A toy quadcopter has a glowing ring round each rotor; this piece covers the LEDs and spreads their light. Measure from the ring's axis and from the seat, in mm.
- Groove: 76.4 to 81.4 across, 0.8 deep above the seat. Eight small LEDs lie in a deeper groove below, between 76.4 and 78.2 across.
- Five windows pass through the seat at 25, 105, 180, 255 and 335°, each 2.4 wide and reaching 1.65 inward from the groove's outer wall. Under each, behind the line of that wall, is a ledge facing down, 4.8 below the seat. There is 7 of depth.
- A round-nosed key, 1.6 wide, stands 1.2 into the groove from its outer wall at 0°.
- It must stay in when the craft falls 1 m, and go in by hand without tools.
- 400,000 a year.

The light has to pass and the piece has to snap in, so I use natural, translucent PP, injection moulded. It spreads the light and bends without cracking. The glow is not even: the eight LEDs stand 30 mm apart, right under 1.1 mm of PP, and show as bright spots with dimmer lengths between. An even ring would need a string with LEDs a few millimetres apart.

The band is 2.3 mm wide, with 0.1 mm of play on each side of the groove. It is 1.1 mm high and stands 0.3 proud, so light also leaves sideways. A notch with 0.15 mm of play shows which way round the band goes, and fits over the key to keep it from turning; the hooks enter their windows first.

Five hooks, 2 mm wide and about 0.8 thick, hang through the windows. Each barb reaches 0.45 mm past the wall and catches under its ledge with 0.15 mm of play. The hook bends over about 5 mm, so snapping in strains it by 1.5 x 0.8 x 0.45 / 5² = 2.2%, which PP takes. The barb's slope leads it in under a thumb; its flat top does not let go by itself.

CAD program (FreeCAD, mm):

```python
"""Light band. The origin is on the ring's axis, 37.2 below the seat; z points up."""

import FreeCAD as App
import Part
from FreeCAD import Vector

RING_OUT = 42.7
BAND_IN, BAND_OUT, BAND_SEAT, BAND_TOP = 38.2, 40.7, 37.2, 38.3
BAND_LAND = 0.3
BAND_PLAY = 0.1
HOOK_ANGLES, HOOK_WIDTH, HOOK_THICK, HOOK_BARB, HOOK_CATCH, HOOK_PLAY = [25, 105, 180, 255, 335], 2, 0.8, 0.4, 32.4, 0.15  # hold the band down
PIP_DEPTH, PIP_WIDTH = 1.2, 1.6  # keys the band


def polygon(points):
    """A closed wire through the points."""
    return Part.makePolygon(points + points[:1])


def turned(outline):
    """A solid of revolution about z, from (radius, height) corners."""
    section = Part.Face(polygon([Vector(r, 0, z) for r, z in outline]))
    return section.revolve(Vector(0, 0, 0), Vector(0, 0, 1), 360)


def bar(rows, start, end):
    """A drafted bar along x, lofted through (height, width)."""
    sections = []
    for z, width in rows:
        inset = 0.02 * abs(z - rows[0][0])
        x0, x1, y = start + inset, end - inset, width / 2
        sections.append(polygon([Vector(x0, -y, z), Vector(x1, -y, z), Vector(x1, y, z), Vector(x0, y, z)]))
    return Part.makeLoft(sections, True, True)


def pip(play):
    """The round-nosed key in the band's seat; with play, the band's notch for it."""
    radius = PIP_WIDTH / 2 + play
    x = BAND_OUT - PIP_DEPTH + PIP_WIDTH / 2
    end = BAND_OUT + BAND_LAND - 0.1
    nose = Part.Arc(Vector(x, radius, BAND_SEAT), Vector(x - radius, 0, BAND_SEAT), Vector(x, -radius, BAND_SEAT)).toShape()
    sides = Part.makePolygon([Vector(x, -radius, BAND_SEAT), Vector(end, -radius, BAND_SEAT),
                              Vector(end, radius, BAND_SEAT), Vector(x, radius, BAND_SEAT)])
    return Part.Face(Part.Wire([nose] + sides.Edges))


def band_hook():
    """A leg under the band, barbed outward."""
    outer, catch = BAND_OUT - BAND_PLAY, HOOK_CATCH - HOOK_PLAY
    outline = [(outer - HOOK_THICK, BAND_SEAT + 0.3), (outer - HOOK_THICK + 0.15, catch - 1.4), (outer - 0.1, catch - 1.4), (BAND_OUT + 0.05 + HOOK_BARB, catch - 0.2),
               (BAND_OUT + 0.05 + HOOK_BARB, catch), (outer + 0.05, catch), (outer - 0.03, BAND_SEAT + 0.3)]
    profile = Part.Face(polygon([Vector(x, -HOOK_WIDTH, z) for x, z in outline]))
    leg = profile.extrude(Vector(0, 2 * HOOK_WIDTH, 0))
    return leg.common(bar([(BAND_SEAT + 0.3, HOOK_WIDTH), (catch - 1.4, HOOK_WIDTH - 0.2)], BAND_IN, RING_OUT))


inner, outer = BAND_IN + BAND_PLAY, BAND_OUT - BAND_PLAY
band = turned([(inner + 0.2, BAND_SEAT), (outer - 0.2, BAND_SEAT), (outer, BAND_SEAT + 0.2), (outer, BAND_TOP), (inner, BAND_TOP), (inner, BAND_SEAT + 0.2)])
hook = band_hook()
hooks = [hook.rotated(Vector(0, 0, 0), Vector(0, 0, 1), angle) for angle in HOOK_ANGLES]
part = band.multiFuse(hooks).removeSplitter()
part = part.cut(pip(1.5 * BAND_PLAY).extrude(Vector(0, 0, BAND_TOP - BAND_SEAT)))

result = part.removeSplitter()
Part.show(result)
```
